Two corners of a mobile robot's base need a removable skirt piece that closes them from z 165 mm down to z 45. Sizes are from the robot's centre and the ground, for the front right corner. At z 165 the skin follows an outline at x 378 and y -338 with a 70 mm corner radius; at z 45 it lies 24 mm further in. It ends at slanted seams: along the side from x 176 at the top to x 245 at the bottom, along the front from y -191 to y -250. Bumpers begin 3 mm beyond.

Above sits a cover with a 3.5 mm wall. Inside, a steel floor plate has its underside at z 128. An ear of it, with its edge 11 mm inside the widest outline, reaches back to x 200 along the side and to y -215 along the front, and has M5 threads at (336, -268) and (308, -296), reached from below. Feet and trolleys push the skirt with 100 N at z 140. 200 are needed a year.

The skin has to meet a cover and two bumpers, reach two threads deep inside and resist a push near its top. Sheet forming could give the skin but none of the rest, so this small piece earns an injection mould. ABS is tough enough for knocks.

The wall is 3 mm and leans inward as the skirt does, which gives ample draft. At z 128 it passes 0.7 mm outside the floor plate's edge, so a push soon lands on steel. Two posts rise to the plate's underside, with wells open from below and 4 mm of plastic under each screw head.

Ribs tie the posts to the wall and to each other, and one more on each wing bears under the plate. They are 1.4 mm thick at the top, with half a degree of draft a side. Five fingers on the rim reach 6 mm up behind the cover's edge and keep the joint in line. Draft thickens the ribs to 2.8 mm at the foot, and the fingers to 2.6 mm where they run out into the wall. A 3 mm wall hides about 1.8 mm, so sink marks are likely on the skin. The mould's outer face is therefore grained, 0.05 mm deep, to mask them; the skin leans 11 degrees, so the grain leaves the mould without scuffing. The wing tips, far from the screws, remain the softest places; they are to be tested.

CAD program (FreeCAD, mm):

```python
"""Corner cap. The foot of the closed corner at the front right; it parts from the cover along the crease."""

import math
import FreeCAD as App
import Part
from FreeCAD import Vector

CLEAR = {3: 3.4, 4: 4.5, 5: 5.5, 6: 6.6, 8: 9}  # clearance holes, ISO 273
HALF_L, HALF_W, CORNER_R = 378, 338, 70
SKIRT_Z, SKIRT_INSET = 45, 24
CREASE_Z = 165
COVER_WALL = 3.5
SEAM_X, SEAM_Y = (150, 176, 245), (165, 191, 250)  # the seams above the crease (not used here), at the crease and at the skirt's foot
CLOSED_CORNER = (HALF_L - CORNER_R, CORNER_R - HALF_W)
CAP_WALL, CAP_EDGE_R = 3, 6
CAP_LIP_INSET, CAP_SEAT, CAP_WELL, CAP_SCREW_R = 42, 4, (14, 11), 28
CAP_WING = (200, 215)
CAP_RIB, CAP_RIB_R, CAP_RIB_DRAFT, CAP_WING_RIBS, CAP_WING_RIB_INSET = 1.4, 0.8, 0.5, (245, 240), 19  # a rib's top; x and y of those that bear under the ear
CAP_FINGER, CAP_FINGER_H, CAP_FINGER_INSET, CAP_FINGER_PLAY, CAP_FINGER_LEAD = 2, 6, 8.8, 0.4, 12  # they lap behind the cover's edge; the lead-in is an angle
CAP_SCREWS = [(CLOSED_CORNER[0] + CAP_SCREW_R, CLOSED_CORNER[1]), (CLOSED_CORNER[0], CLOSED_CORNER[1] - CAP_SCREW_R)]
FLOOR_Z = 128


def turned(*steps):
    """A round piece about z, from the corners of half its section: (diameter, z) or (diameter, z, radius)."""
    points = [Vector(step[0] / 2, 0, step[1]) for step in steps]
    edges = []
    start = points[0]
    for i in range(1, len(steps)):
        corner = end = points[i]
        if len(steps[i]) > 2:
            radius = steps[i][2]
            back = (points[i - 1] - corner).normalize()
            ahead = (points[i + 1] - corner).normalize()
            half = back.getAngle(ahead) / 2
            first = corner + back * (radius / math.tan(half))
            middle = corner + (back + ahead).normalize() * (radius / math.sin(half) - radius)
            end = corner + ahead * (radius / math.tan(half))
            edges.append(Part.LineSegment(start, first).toShape())
            edges.append(Part.Arc(first, middle, end).toShape())
        else:
            edges.append(Part.LineSegment(start, corner).toShape())
        start = end
    edges.append(Part.LineSegment(start, points[0]).toShape())
    return Part.Face(Part.Wire(edges)).revolve(Vector(0, 0, 0), Vector(0, 0, 1), 360)


def plan(inset, z):
    """The base's outline at a height."""
    x, y = HALF_L - CORNER_R, HALF_W - CORNER_R
    centres = [Vector(x, y, z), Vector(-x, y, z), Vector(-x, -y, z), Vector(x, -y, z)]
    arcs = [Part.makeCircle(CORNER_R - inset, c, Vector(0, 0, 1), 90 * i, 90 * i + 90) for i, c in enumerate(centres)]
    edges = []
    for arc, following in zip(arcs, arcs[1:] + arcs[:1]):
        edges.append(arc)
        edges.append(Part.makeLine(arc.valueAt(arc.LastParameter), following.valueAt(following.FirstParameter)))
    return Part.Wire(edges)


CAP_TOP = CREASE_Z - 0.6


def cap_bowl(wall):
    """The skirt below the crease as a solid, so much inside its skin."""
    foot = SKIRT_Z + wall
    lean = (CAP_TOP - foot) * SKIRT_INSET / (CREASE_Z - SKIRT_Z)
    bowl = Part.makeLoft([plan(wall + lean, foot), plan(wall, CAP_TOP)], True, True)
    return bowl.makeFillet(CAP_EDGE_R - wall, [e for e in bowl.Edges if e.CenterOfMass.z < foot + 0.01])


def cap_wells():
    """Room for the screws, open from below."""
    seat = FLOOR_Z - CAP_SEAT
    well = turned((0, SKIRT_Z), (CAP_WELL[0], SKIRT_Z), (CAP_WELL[1], seat, 0.8), (CLEAR[5], seat), (CLEAR[5], FLOOR_Z), (0, FLOOR_Z))
    return [well.translated(Vector(*at, 0)) for at in CAP_SCREWS]


def rib(place, start, end, thick, top, foot):
    """A rib from start to end along x of its place, drafted on all sides from its top down."""
    sections = []
    for z in (foot, top):
        grow = (top - z) * math.tan(math.radians(CAP_RIB_DRAFT))
        x0, x1, y = start - grow, end + grow, thick / 2 + grow
        sections.append(Part.makePolygon([Vector(x0, -y, z), Vector(x1, -y, z), Vector(x1, y, z), Vector(x0, y, z), Vector(x0, -y, z)]))
    return Part.makeLoft(sections, True, True).transformed(place.toMatrix())


def cap_ribs():
    """Ribs that tie the posts to the wall and to each other, a rib under each wing, and the fingers on the rim; each, but for the one between the posts, lies along x of its place."""

    def turned_place(x, y, turn):
        return App.Placement(Vector(x, y, 0), App.Rotation(Vector(0, 0, 1), turn))

    front, diagonal, side = (turned_place(*CLOSED_CORNER, turn) for turn in (0, -45, -90))

    def on_wings(x, y):
        return [turned_place(x, CLOSED_CORNER[1], -90), turned_place(CLOSED_CORNER[0], -y, 0)]

    under_ear = [(CAP_LIP_INSET, [front, side]), (CAP_WING_RIB_INSET, on_wings(*CAP_WING_RIBS))]
    rim = COVER_WALL + CAP_FINGER_PLAY
    lead = CAP_FINGER_H * math.tan(math.radians(CAP_FINGER_LEAD))
    room = cap_bowl(CAP_WALL / 2).fuse(Part.makeLoft([plan(rim, CAP_TOP), plan(rim + lead, CAP_TOP + CAP_FINGER_H)], True, True))

    ribs = []
    for thick, top, inset, places in [(CAP_RIB, FLOOR_Z, *row) for row in under_ear] + [(CAP_FINGER, CAP_TOP + CAP_FINGER_H, CAP_FINGER_INSET, [front, diagonal, side, *on_wings(*CAP_WING)])]:
        ribs += [rib(place, CORNER_R - inset, CORNER_R, thick, top, SKIRT_Z) for place in places]
    ribs = ribs[0].multiFuse(ribs[1:]).common(room)

    span = math.dist(*CAP_SCREWS)
    between = rib(diagonal, span / 2 - CAP_RIB / 2, span / 2 + CAP_RIB / 2, span, FLOOR_Z, SKIRT_Z + CAP_WALL)
    return ribs.fuse(between).removeSplitter()


cap = cap_bowl(0)  # the skin is grained in the mould, 0.05 deep, to mask sink marks over ribs and fingers
cap = cap.cut(cap_bowl(CAP_WALL))
cap = cap.cut(Part.Face(plan(CAP_LIP_INSET, SKIRT_Z)).extrude(Vector(0, 0, 2 * CAP_WALL)))

# the slanted seams bound the cap at both ends
side = Part.makePolygon([Vector(x, 0, z) for x, z in [(SEAM_X[2], SKIRT_Z), (2 * HALF_L, SKIRT_Z), (2 * HALF_L, CREASE_Z), (SEAM_X[1], CREASE_Z), (SEAM_X[2], SKIRT_Z)]])
front = Part.makePolygon([Vector(0, -y, z) for y, z in [(SEAM_Y[2], SKIRT_Z), (2 * HALF_W, SKIRT_Z), (2 * HALF_W, CREASE_Z), (SEAM_Y[1], CREASE_Z), (SEAM_Y[2], SKIRT_Z)]])
cap = cap.common(Part.Face(side).extrude(Vector(0, -2 * HALF_W, 0)))
cap = cap.common(Part.Face(front).extrude(Vector(2 * HALF_L, 0, 0)))

foot, top = (d + 2 * CAP_WALL for d in CAP_WELL)
boss = turned((0, SKIRT_Z), (foot + 5, SKIRT_Z), (foot + 5, SKIRT_Z + CAP_WALL), (foot, SKIRT_Z + CAP_WALL, 2), (top, FLOOR_Z), (0, FLOOR_Z))
cap = cap.multiFuse([boss.translated(Vector(*at, 0)) for at in CAP_SCREWS]).removeSplitter()

ribs = cap_ribs()
cap = cap.fuse(ribs).removeSplitter()
roots = [
    e for e in cap.Edges
    if e.BoundBox.ZLength > 0.8 * (FLOOR_Z - SKIRT_Z) and ribs.distToShape(Part.Vertex(e.CenterOfMass))[0] < 0.001
]
cap = cap.makeFillet(CAP_RIB_R, roots)  # the roots of the posts' ribs
cap = cap.cut(cap_wells())

result = cap
Part.show(result)
```
